- Purpose: closes the encoder at the rear of a servo motor and lets its cable out at the side. IP55, 40 °C air.
- Datum: the cover's rim; rearwards is positive, "up" is the cable side.
- Motor deck: 0.8 mm in front of the rim, the gap filled by a squeezed rubber gasket; four M3 × 10 at ±33.5, ±33.5; a guide ring of 77.6 diameter rises to 2.2 mm.
- Circuit board: 72 diameter, rear face at 16.8 mm. Its rim has two hollows of 18 diameter, centred at radius 41.5, 26° either side of up.
- Cable cores lie in a loop up to about 30.7 mm.
- Cable bush: 9.5 mm, at 24.7 mm; flange 17.5 diameter, 1 mm thick, to be squeezed by 0.2.
- Outlet plate: 46 × 26, centred at 22.2 mm, seat 41.7 mm above the axis; four M3 × 6 at ±16.5, ±8.
- Room: 50 mm long, 120 mm square.
- 5,000 a year.

A deep cap with thin walls, bosses and ears, 5,000 times a year, is a die casting: A380, with 2.5 mm walls and the die parting at the rim. It is 35.2 mm long, so the roof clears the loop of cores by about 2 mm.

The corners are hollowed. The four screws then hold short ears, 5 mm thick, and stay outside the sealed room. Inside, the same corners pass the guide ring with about 0.2 mm and centre the cover. A pad 0.8 mm high under each screw clamps metal on metal and sets the gasket's squeeze.

The outlet's seat is milled flat. A recess 0.8 mm deep squeezes the bush's flange by the 0.2 mm asked. The wall is too thin for M3 threads, so two bosses run down inside from the roof. They pass through the board's hollows, and their threads are blind, which keeps water out.

The part in build123d (millimetres):

```python
"""Encoder cover."""

from functools import cache
from math import cos, radians, sin, tan
from build123d import *

EDGE_R = 3
CORE_DRAFT = 2
CLEARANCE = {3: 3.4, 4: 4.5, 5: 5.5}
PITCH = {3: 0.5, 4: 0.7, 5: 0.8, 16: 1.5}
GASKET_GAP = 0.8
PAD_D = 6.6  # under each screw beside a gasket, so that it clamps metal on metal
DECK_AT = 105
COVER, COVER_HOLLOW, COVER_HOLLOW_R, COVER_END, COVER_DRAFT = 85, 27, 8, 141, 1
COVER_AT = DECK_AT + GASKET_GAP
COVER_L = COVER_END - COVER_AT
COVER_WALL = 2.5
EAR_T = 5
EAR_R = 6
COVER_PITCH = 67
OUTLET_L = 26
OUTLET_SEAT = 41.7
OUTLET_AT, BUSH_AT = COVER_END - OUTLET_L / 2, 130.5
OUTLET_PITCH = (33, 16)
BUSH_D = 9.5
BUSH_SEAT_D = 18.4


def polar(r, angle):
    return r * cos(radians(angle)), r * sin(radians(angle))


def turned(x, y, angle):
    c, s = polar(1, angle)
    return x * c - y * s, x * s + y * c


def slope(length, angle):
    return length * tan(radians(angle))


def level(z):
    return Plane.XY.offset(z)


def outline(points, plane=Plane.XY):
    """A polygon on the plane; a third number rounds that corner."""
    with BuildSketch(plane) as sketch:
        Polygon(*[p[:2] for p in points], align=None)
        for x, y, *radius in points:
            if radius and radius[0]:
                fillet(sketch.vertices().sort_by_distance((x, y, 0))[0], radius[0])
    return sketch.sketch


def half_section(points):
    """Points (radius, z) of a section that is revolved about Z."""
    return outline(points, Plane.XZ)


def cross_plan(width, hollow, hollow_r, edge_r):
    """Corners of a square whose own corners are hollowed out."""
    corner = [(width / 2, hollow, edge_r), (hollow, hollow, hollow_r), (hollow, width / 2, edge_r)]
    return [(*turned(x, y, a), r) for a in (0, 90, 180, 270) for x, y, r in corner]


def bore(d, depth, sink=0):
    """A hole that goes from the origin toward -Z, its mouth chamfered by sink."""
    mouth = [(d / 2 + sink, 0), (d / 2, -sink)] if sink else [(d / 2, 0)]
    with BuildPart() as hole:
        revolve(half_section([(0, 0), *mouth, (d / 2, -depth), (0, -depth)]), Axis.Z)
    return hole.part


def tapped(d, depth):
    """A blind thread from the origin toward -Z, drilled three pitches deeper."""
    core, drilled = (d - PITCH[d]) / 2, depth + 3 * PITCH[d]
    with BuildPart() as hole:
        revolve(half_section([(0, 0), (d / 2, 0), (d / 2, -depth), (core, -depth), (core, -drilled), (0, -drilled - slope(core, 20))]), Axis.Z)
    return hole.part


def core_pin(d, depth, taper=CORE_DRAFT):
    """A tapered cored hole from the origin toward -Z."""
    return Solid.make_cone(d / 2, d / 2 - slope(depth, taper), depth, Plane(origin=(0, 0, 0), z_dir=(0, 0, -1)))


def gasket_pad(height):
    """A pad that stands from the origin toward -Z, as high as a squeezed gasket."""
    return core_pin(PAD_D, height, 5)


def from_rear(places, z):
    return [Location((x, y, z)) for x, y in places]


def from_top(places, y):
    return [Location((x, y, z), (-90, 0, 0)) for x, z in places]


COVER_PLAN = cross_plan(COVER, COVER_HOLLOW, COVER_HOLLOW_R, EDGE_R)
COVER_HOLES = [turned(COVER_PITCH / 2, COVER_PITCH / 2, a) for a in range(0, 360, 90)]
OUTLET_HOLES = [(i * OUTLET_PITCH[0] / 2, j * OUTLET_PITCH[1] / 2) for i, j in ((1, 1), (-1, 1), (-1, -1), (1, -1))]
OUTLET_Z = OUTLET_AT - COVER_AT
OUTLET_FROM = OUTLET_Z - OUTLET_L / 2 - 1
OUTLET_THREADS = [(x, OUTLET_Z + z) for x, z in OUTLET_HOLES]
OUTLET_WALL, OUTLET_THREAD = 5, 4.8


@cache
def cast_cover():
    """A cap with hollow corners and four ears; the die parts at its rim."""
    room = cross_plan(COVER - 2 * COVER_WALL, COVER_HOLLOW - COVER_WALL, COVER_HOLLOW_R + COVER_WALL, 2.5)
    depth = COVER_L - COVER_WALL
    with BuildPart() as casting:
        extrude(outline(COVER_PLAN), COVER_L, taper=COVER_DRAFT)
        fillet(casting.faces().sort_by(Axis.Z)[-1].edges(), 1)
        with BuildSketch():
            RectangleRounded(COVER, COVER, EAR_R)
        extrude(amount=EAR_T, taper=COVER_DRAFT)
        with BuildPart(mode=Mode.SUBTRACT) as hollow:
            extrude(outline(room), depth)
            draft(hollow.faces().filter_by(Plane.XY, reverse=True), Plane.XY, CORE_DRAFT - 0.3)
            fillet(hollow.faces().sort_by(Axis.Z)[-1].edges(), 1)
        # Bosses for the outlet's screws
        with BuildSketch(level(depth + 1)):
            with Locations(*[(x, OUTLET_SEAT - 4.3) for x, _ in OUTLET_HOLES[:2]]):
                RectangleRounded(7.4, 8.8, 2)
        extrude(amount=OUTLET_FROM - depth - 1, taper=CORE_DRAFT)
        with Locations(*COVER_HOLES):
            add(gasket_pad(GASKET_GAP))
        with Locations(*from_rear(COVER_HOLES, EAR_T)):
            add(core_pin(CLEARANCE[3] + 0.6, EAR_T + GASKET_GAP, 3), mode=Mode.SUBTRACT)
    return casting.part


with BuildPart() as cover:
    add(cast_cover())
    with Locations((0, OUTLET_SEAT, OUTLET_FROM)):
        Box(COVER, 2, COVER_L, align=(Align.CENTER, Align.MIN, Align.MIN), mode=Mode.SUBTRACT)
    with Locations(*from_top([(0, BUSH_AT - COVER_AT)], OUTLET_SEAT)):
        add(bore(BUSH_D, OUTLET_WALL), mode=Mode.SUBTRACT)
        add(bore(BUSH_SEAT_D, GASKET_GAP), mode=Mode.SUBTRACT)
    with Locations(*from_top(OUTLET_THREADS, OUTLET_SEAT)):
        add(tapped(3, OUTLET_THREAD), mode=Mode.SUBTRACT)

result = cover.part
```
